Water joints on the rear wall of a coating machine's cabinet sit above mains and gas equipment, so this part has to catch any leak and lead it outside by gravity through a slot 90 mm wide and 8 mm high in the 1.5 mm steel wall. From the slot's centre on the wall's inside, seen from the front, the joints spread from 141 mm left to 63 mm right, start 45 mm up and stand 25 mm out from the wall; a gutter 40 mm wide also empties here, 76 mm to the left, 53 mm up and 33 mm from the wall. The mains inlet lies 150 mm to the left with its top 37 mm down, and no water may run down the wall toward it; one tray goes into each of 40 machines a year.

Gravity does the work: the tray's floor falls 15° toward the wall, where the water collects and leaves through the slot. The front edge then lies 44 × sin 15° = 11 mm above the rear one and needs no lip. Only the two ends are bent up, 16 mm high, which keeps them above that level all along.

The tray is 250 mm long and reaches beyond the outermost joints. Its 44 mm depth brings the front edge 43 mm from the wall, 10 mm past the gutter's end.

An 88 mm tongue continues the floor through the slot and stands 12 mm out from the wall, so that water drips clear of it. Its near edge is more than 100 mm to the side of the inlet's centre.

It is laser-cut and folded from 1.5 mm DC01. The ends are cut slanting at the back to meet the upright wall, to which the tray is welded. The floor's edge is cut square and stands 0.4 mm off the wall at its upper face, and the inlet lies under the tray's left part. The weld must therefore run unbroken and watertight along the floor on both sides of the tongue and up both ends, and close the 1 mm between tongue and slot at either side; mere stitches would let water run down the wall onto the inlet. Powder coating of the whole shell follows.

CAD program (OpenSCAD, mm):

```openscad
// Drip tray. Lies under every water joint on the rear wall, and leads a leak out over a spout, clear of the wall and far from the mains inlet.
// Drawn with its floor level, x to the right and y toward the wall. The origin is under the middle of the floor's rear edge. In the machine it sits
// 59 left of the slot's centre, 3.2 below it and 0.8 in front of the wall, and the tray is tilted about it by TRAY_SLOPE.

$fn = 96;
eps = 0.01;

SHEET = 1.5;
TRAY_X = -79;
TRAY_SIZE = [250, 44, 16];
TRAY_SLOPE = 15;
WEEP_AT = [-20, 142.3];
WEEP = [90, 8];
SPOUT_L = 14;

length = TRAY_SIZE[0];
depth = TRAY_SIZE[1];
height = TRAY_SIZE[2];
lean = (height - 2 * SHEET) * tan(TRAY_SLOPE);
corner = 5;

// A rectangle that stands on y = 0, with its two lower corners rounded.
module trough(width, top, radius) {
    hull() {
        for (side = [-1, 1])
            translate([side * (width / 2 - radius), radius])
                circle(radius);
        translate([-width / 2, radius])
            square([width, top - radius]);
    }
}

// The section of the bent sheet. The usual inside radius is one thickness.
module folded() {
    difference() {
        trough(length, height, 2 * SHEET);
        translate([0, SHEET])
            trough(length - 2 * SHEET, height - SHEET + eps, SHEET);
    }
}

// The side walls seen along x: rounded at the front, leaning at the rear.
module side() {
    hull() {
        polygon([[-depth, 0], [0, 0], [0, 2 * SHEET], [-lean, height]]);
        translate([corner - depth, height - corner])
            circle(corner);
    }
}

module slab(size, low, high, radius) {
    translate([0, 0, low])
        linear_extrude(high - low)
            offset(r = radius)
                square([size[0] - 2 * radius, size[1] - 2 * radius], center = true);
}

union() {
    intersection() {
        rotate([90, 0, 0])
            linear_extrude(depth)
                folded();
        rotate([90, 0, 90])
            linear_extrude(length + 2 * eps, center = true)
                side();
    }
    translate([WEEP_AT[0] - TRAY_X, 0, 0])
        slab([WEEP[0] - 2, 2 * SPOUT_L], 0, SHEET, 5);
}
```
